The highest point of a hand-flown drone: it shields an upward infrared emitter, and a thumb presses on it when the toy is plugged in to charge.

- Datum: its seat, a round recess 6.4 mm across and 0.4 mm deep. The seat has a 3.5 mm hole in the middle.
- Emitter: 3 mm round, from 5.8 to 11.0 mm above the seat, on a 3 mm spacer that comes up through the hole. Both are there first; the post goes over them.
- Cage above: a flat disc from 10.0 to 10.8 mm with a 5.6 mm hole, which a lead-in 0.3 mm deep opens to 6.0 mm at the underside, lowered on afterwards. It must keep the post from falling out, but carry none of the thumb's load.
- Load: 35 N straight down, at least 2 mm above the disc.
- No light may leak sideways to a receiver close by.
- 200,000 a year.

A black ABS tube meets both jobs: it is opaque, and it carries the thumb as a short column. The black must be carbon black, as some black dyes let infrared through. It is 13.2 mm tall, which puts its tip 2.4 mm above the disc. The thinnest ring, just under the rounded tip, has about 13 mm², so 35 N gives 2.6 MPa.

The foot is 6.2 mm across and stands in the recess with 0.1 mm a side. At 9.8 mm the tube steps down to 5.4 mm and passes the cage's hole. The shoulder stays 0.2 mm under the disc, so a press goes to the seat and not to the cage. If the post lifts, the shoulder, 5.96 mm across, enters the hole's lead-in by about 0.03 mm and catches on its slope. It overlaps the 5.6 mm hole by only about 0.18 mm a side, but nothing pulls hard on it.

The bore is 3.2 mm at the emitter's base and widens both ways, so two mould pins meet there. A chamfer at the foot leads the post over the emitter. The tip shades the emitter by 2.2 mm.

The model, in build123d:

```python
"""Top post. Its foot stands on z = 0, its shoulder lies under the turret, the cage's flat disc; it slips over the emitter and its spacer."""

import math
from build123d import *

WALL = 0.8
DRAFT = 0.7  # degrees
PLAY = 0.1  # a side, in seats and slots
LEAD_IN = 0.3
TURRET_Z = 50.6
CORE_TOP_Z = 40.2
POST_D, POST_TIP_D, POST_TOP_Z, POST_FLOAT = 6.2, 5.4, 53, 0.2
POST_SINK = 0.4
POST_Z = CORE_TOP_Z - POST_SINK
LED_D = 3
TOP_LED_Z = 45.6


def slope(degrees):
    return math.tan(math.radians(degrees))


height, step, waist = POST_TOP_Z - POST_Z, TURRET_Z - WALL - POST_FLOAT - POST_Z, TOP_LED_Z - POST_Z
bore, lean = LED_D / 2 + PLAY, slope(DRAFT)
with BuildPart() as post:
    with BuildSketch(Plane.XZ) as section:
        Polygon((bore + waist * lean, 0), (POST_D / 2, 0), (POST_D / 2 - step * lean, step), (POST_TIP_D / 2, step),
                (POST_TIP_D / 2 - (height - step) * lean, height), (bore + (height - waist) * lean, height), (bore, waist), align=None)
        fillet(section.vertices().group_by(Axis.Y)[-1].sort_by(Axis.X)[-1], 0.5)
        chamfer(section.vertices().group_by(Axis.Y)[0].sort_by(Axis.X)[0], LEAD_IN)
    revolve(axis=Axis.Z)

result = post.part
```
